- Lower shell of a deep-V electric racing boat, 685 mm class, planing at 13 m/s.
- Datum: keel at the transom's outer face; x starboard, y forward, z up, in mm.
- A deck skirt is glued outside the rim: z 86.6 at the transom, 100.5 at y 300, 84.3 at the bow.
- Through the transom (x, z): tube 6.35 (0, 6.6); spigot 14.9 (10, 56.1); M5 fitting (27.5, 71.6); 6 mm pegs (±64 and ±81, 74.8).
- M3 screws there: (±11.5, 21.5), (±47.6, 33.1), (±63, 40.3), (±80.4, 46.2), (±76, 55.6), and x 38.2 and 44.7 at z 43 and 60.5.
- Starboard side: M5 fitting at y 14, z 72.5.
- The rudder pulls 70 N sideways, 23 mm below the keel; plywood backs the transom.
- 1,500 a year. No laminating; €50,000 tools the whole boat.

At 1,500 a year and with that tooling money, a steel mould of this length is out, and laminating is barred. I vacuum-form the hull in ABS, keel up, to a 2.0 mm wall.

- The bottom rises 25 degrees to a chine at x 97, to cut through chop. Its lines run parallel to y 340, then close to the bow.
- Two strakes on each side, 8 mm wide, give lift and throw spray off. They sink into the bottom at both ends.
- Outside corners come out rounded to about 2.6 mm, because the 2 mm sheet wraps round the tool's edges. The part as drawn still has sharp edges round its blunt nose; the tool must be rounded to 0.6 mm there, as at the chines, before it is cut.
- The side above the knuckle flares at least 1.4 degrees for release. The transom stays upright for its fittings, so the tool has to lean.
- The rim is routed to the deck's line.
- Holes are drilled in a jig: 3.2 mm for M3, 5.2 for M5, 6.2 for the pegs, 6.5 for the tube and 15.0 for the spigot. The plywood behind spreads the rudder's load.

The part in FreeCAD (millimetres):

```python
"""Hull."""

import math

import FreeCAD as App
import Part
from FreeCAD import Vector


def tan(a):
    return math.tan(math.radians(a))


def sin(a):
    return math.sin(math.radians(a))


def cos(a):
    return math.cos(math.radians(a))


HULL_WALL = 2.0
DEADRISE = 25
CHINE_X, KNUCKLE_X, KNUCKLE_Z = 97, 100, 68
CHINE_Z = CHINE_X * tan(DEADRISE)
HULL_R = 2.6  # the formed sheet rounds keel, chines and transom
PARALLEL, HULL_END, STEM_Y = 340, 684, 698  # the lines run parallel, the hull ends, the lines would meet
STEM_KEEL, STEM_CHINE, STEM_KNUCKLE = 80, 79, 82  # heights of the lines at STEM_Y
BAND_FLARE, BOW_FLARE = 0.025, 0.12  # slope of the side above the knuckle
NOSE_AT, NOSE_RAKE = (681, 86), 15
HULL_TOP = 130  # the moulding before it is trimmed
STRAKES, STRAKE_W, STRAKE_FROM, STRAKE_TO = (0.43, 0.72), 8, 104, 590  # share of the bottom's width
SHEER = [(-6, 91.3, 86.6, 0.2, 6), (2, 91.6, 86.6, 0.5, 6), (35, 93.8, 90.6, 5, 6), (70, 96.6, 93.6, 12, 6),
         (105, 99.2, 96.2, 15.5, 6), (150, 101.4, 98.4, 14.5, 6), (220, 103, 100, 12, 5), (300, 103.5, 100.5, 10.5, 4),
         (400, 102, 99, 10.5, 3), (500, 98.5, 95.5, 9.5, 2.4), (600, 93, 90, 6, 2.1), (692, 86.5, 83.5, 0.8, 2)]
M3_HOLE = 3.2
EXHAUSTS = (64, 81)
EXHAUST_Z = 74.8
EXHAUST_PEG = 6
TAB_S = 65.6
TAB_N = 4.2
TAB_HOLES = [(-8.5, 5.7), (8.5, 5.7)]
FIN_S = 98
FIN_N = 1.3
FIN_HOLES = [(6.6, 5.6), (17, 5.6)]
INLET_AT, OUTLET_AT, FITTING_HOLE = (27.5, 71.6), (14, 72.5), 5.2  # (x, z) in the transom, (y, z) in the starboard side
SHAFT_Z = 6.6
TRIM_Z = 21.5
BRACKET_SCREW_X = 11.5
PIVOT_X = 31
PIVOT_Y = -42
ARM_SCREWS = [(x, z) for x in (38.2, 44.7) for z in (43, 60.5)]
TILLER_Z = 40
TILLER_HOLES = [(-21, -7), (-24.6, -7)]  # from the pivot; the link sits in the first
BALL_STAND = 5.2
ROD_SLOPE = 25.5
SPIGOT_D = 14.9
ROD_CROSSING = 4.4  # the centred pushrod crosses the spigot's axis so far astern; it then clears the bore by 1 at both locks
TUBE_HOLE = 6.5
TILLER_BALL = Vector(PIVOT_X + TILLER_HOLES[0][0], PIVOT_Y + TILLER_HOLES[0][1], TILLER_Z - BALL_STAND)
BELLOWS_AT = (TILLER_BALL.x, TILLER_BALL.z + (-TILLER_BALL.y - ROD_CROSSING) * tan(ROD_SLOPE))


def panel(way, s, n):
    """A place (x, z) on the starboard (1) or port (-1) bottom panel."""
    return way * (s * cos(DEADRISE) - n * sin(DEADRISE)), s * sin(DEADRISE) + n * cos(DEADRISE)


TRANSOM_SCREWS = ([panel(way, TAB_S + x, TAB_N + y) for way in (1, -1) for x, y in TAB_HOLES]
                  + [panel(way, FIN_S - y, FIN_N + x) for way in (1, -1) for x, y in FIN_HOLES]
                  + [(way * BRACKET_SCREW_X, TRIM_Z) for way in (1, -1)])
EXHAUST_XS = [way * x for way in (1, -1) for x in EXHAUSTS]
TRANSOM_HOLES = ([(x, z, M3_HOLE) for x, z in TRANSOM_SCREWS + ARM_SCREWS]
                 + [(x, EXHAUST_Z, EXHAUST_PEG + 0.2) for x in EXHAUST_XS] + [(*INLET_AT, FITTING_HOLE)])
HULL_HOLES = TRANSOM_HOLES + [(*BELLOWS_AT, SPIGOT_D + 0.1), (0, SHAFT_Z, TUBE_HOLE)]
OUTLET_ON = Vector(KNUCKLE_X + (OUTLET_AT[1] - KNUCKLE_Z) * BAND_FLARE, *OUTLET_AT)
OUTLET_DIR = Vector(1, 0, -BAND_FLARE).normalize()


def faired(rows, y):
    """The row at y, on curves that pass through the given rows and never overshoot them."""
    k = max([0] + [i for i in range(len(rows) - 1) if rows[i][0] <= y])
    span = rows[k + 1][0] - rows[k][0]
    t, out = (y - rows[k][0]) / span, []
    for c in range(1, len(rows[0])):
        rates = [(b[c] - a[c]) / (b[0] - a[0]) for a, b in zip(rows, rows[1:])]
        slopes = [rates[0], *(2 * p * q / (p + q) if p * q > 0 else 0 for p, q in zip(rates, rates[1:])), rates[-1]]
        out.append((1 + 2 * t) * (1 - t) ** 2 * rows[k][c] + t * (1 - t) ** 2 * span * slopes[k]
                   + t * t * (3 - 2 * t) * rows[k + 1][c] + t * t * (t - 1) * span * slopes[k + 1])
    return out


def stations(first, last, count):
    return [first + (last - first) * i / (count - 1) for i in range(count)]


def both_sides(half):
    """A whole section from its half."""
    return half + [(-c[0], *c[1:]) for c in half[::-1] if c[0]]


def inset(section, y, wall):
    """The corners of section(y), moved inward by a wall that is measured square to the skin."""
    here, ahead = ([Vector(x, z, 0) for x, z in section(at)] for at in (y, y + 0.01))
    normals = [Vector(a.y - b.y, b.x - a.x, 0).normalize() for a, b in zip(here, here[1:])]
    out = []
    for i, (p, q) in enumerate(zip(here, ahead)):
        a, b = normals[max(i - 1, 0)], normals[min(i, len(normals) - 1)]
        da, db = (wall * math.hypot(1, (q - p).dot(n) / 0.01) for n in (a, b))
        turn = a.cross(b).z
        if abs(turn) < 0.5:
            moved = p + (a + b) * ((da + db) / 2 / (1 + a.dot(b)))
        else:
            moved = p + Vector(da * b.y - db * a.y, db * a.x - da * b.x, 0) * (1 / turn)
        out.append((moved.x, moved.y))
    return out


def rounded(corners, y, radius):
    """A closed section at y: straight sides, rounded corners and a straight top."""
    points = [Vector(x, y, z) for x, z in corners]
    edges, start = [], points[0]
    for a, p, b in zip(points, points[1:], points[2:]):
        u, v = (a - p).normalize(), (b - p).normalize()
        half = u.getAngle(v) / 2
        reach = radius / math.tan(half)
        first, last = p + u * reach, p + v * reach
        middle = p + (u + v).normalize() * (radius / math.sin(half) - radius)
        edges += [Part.LineSegment(start, first).toShape(), Part.Arc(first, middle, last).toShape()]
        start = last
    edges += [Part.LineSegment(start, points[-1]).toShape(), Part.LineSegment(points[-1], points[0]).toShape()]
    return Part.Wire(edges)


def curve(points):
    spline = Part.BSplineCurve()
    spline.interpolate(Points=points, Parameters=[p.y for p in points])
    return spline.toShape()


def hull_lines(y):
    """Keel height, chine, knuckle and flare of the side at y."""
    t = max(y - PARALLEL, 0) / (STEM_Y - PARALLEL)
    chine = (CHINE_X * (1 - t ** 2.1) * (1 - 0.25 * t ** 3), CHINE_Z + (STEM_CHINE - CHINE_Z) * t ** 2.8)
    knuckle = (KNUCKLE_X * (1 - t ** 2.4), KNUCKLE_Z + (STEM_KNUCKLE - KNUCKLE_Z) * t ** 3)
    return STEM_KEEL * t ** 3.8, chine, knuckle, BAND_FLARE + (BOW_FLARE - BAND_FLARE) * t ** 2


def side_x(y, z):
    """Half width of the hull above its knuckle."""
    _, _, knuckle, flare = hull_lines(y)
    return knuckle[0] + (z - knuckle[1]) * flare


def hull_section(y):
    keel, chine, knuckle, _ = hull_lines(y)
    return both_sides([(side_x(y, HULL_TOP), HULL_TOP), knuckle, chine, (0, keel)])[::-1]


def rim_z(y):
    return faired(SHEER, y)[1]


def beyond(height):
    """All that lies above a line of the profile."""
    line = [Vector(-120, y, height(y)) for y in stations(SHEER[0][0], SHEER[-1][0], 176)]
    ends = Part.makePolygon([line[-1], Vector(-120, line[-1].y, 170), Vector(-120, line[0].y, 170), line[0]])
    return Part.Face(Part.Wire([curve(line)] + ends.Edges)).extrude(Vector(240, 0, 0))


def loft(sections):
    """A smooth solid through the sections."""
    return Part.makeLoft(sections, True, False, False, 8)


def strake(share, wall):
    """A lifting strake on the starboard bottom, which sinks into the hull at both ends."""
    sections = []
    for y in stations(STRAKE_FROM, STRAKE_TO, 28):
        keel, (chine_x, chine_z), _, _ = hull_lines(y)
        slope = (chine_z - keel) / chine_x
        sunk = 3.6 * max(1 - (y - STRAKE_FROM) / 60, 1 - (STRAKE_TO - y) / 110, 0) ** 2
        x, z = share * chine_x + STRAKE_W - wall - sunk, keel + share * chine_x * slope + wall + sunk
        corners = [(x - 14, z + 0.5), (x, z), (x + 1, z + 12)]
        sections.append(rounded(corners, y, HULL_R - wall))
    return loft(sections)


def hull_body(wall):
    """The hull as a solid, up to its untrimmed top: its outside, or with a wall the room in it."""
    radius = HULL_R - wall

    def section(y, at):
        return rounded(inset(hull_section, y, wall), at, radius)

    body = Part.Face(section(0, wall)).extrude(Vector(0, PARALLEL - wall, 0))
    body = body.makeFillet(radius - 0.1, [e for e in body.Edges if abs(e.CenterOfMass.y - wall) < 0.001
                                          and e.CenterOfMass.z < HULL_TOP - 5])
    ys = stations(PARALLEL, HULL_END - wall, 24)
    body = body.fuse(loft([section(0, PARALLEL)] + [section(y, y) for y in ys[1:]]))
    stem = Part.makeBox(400, 400, 100, Vector(-200, -200, 0))
    stem.Placement = App.Placement(Vector(0, *NOSE_AT) - Vector(0, cos(NOSE_RAKE), -sin(NOSE_RAKE)) * wall,
                                   App.Rotation(Vector(1, 0, 0), -90 - NOSE_RAKE))
    body = body.cut(stem)
    for share in STRAKES:
        side = strake(share, wall)
        body = body.fuse([side, side.mirror(Vector(0, 0, 0), Vector(1, 0, 0))])
    return body.removeSplitter()


hull = hull_body(0).cut(beyond(rim_z))
hull = hull.cut(hull_body(HULL_WALL))
holes = [Part.makeCylinder(d / 2, 6, Vector(x, -3, z), Vector(0, 1, 0)) for x, z, d in HULL_HOLES]
holes.append(Part.makeCylinder(FITTING_HOLE / 2, 6, OUTLET_ON - OUTLET_DIR * 3, OUTLET_DIR))
hull = hull.cut(holes)

result = hull
Part.show(result)
```
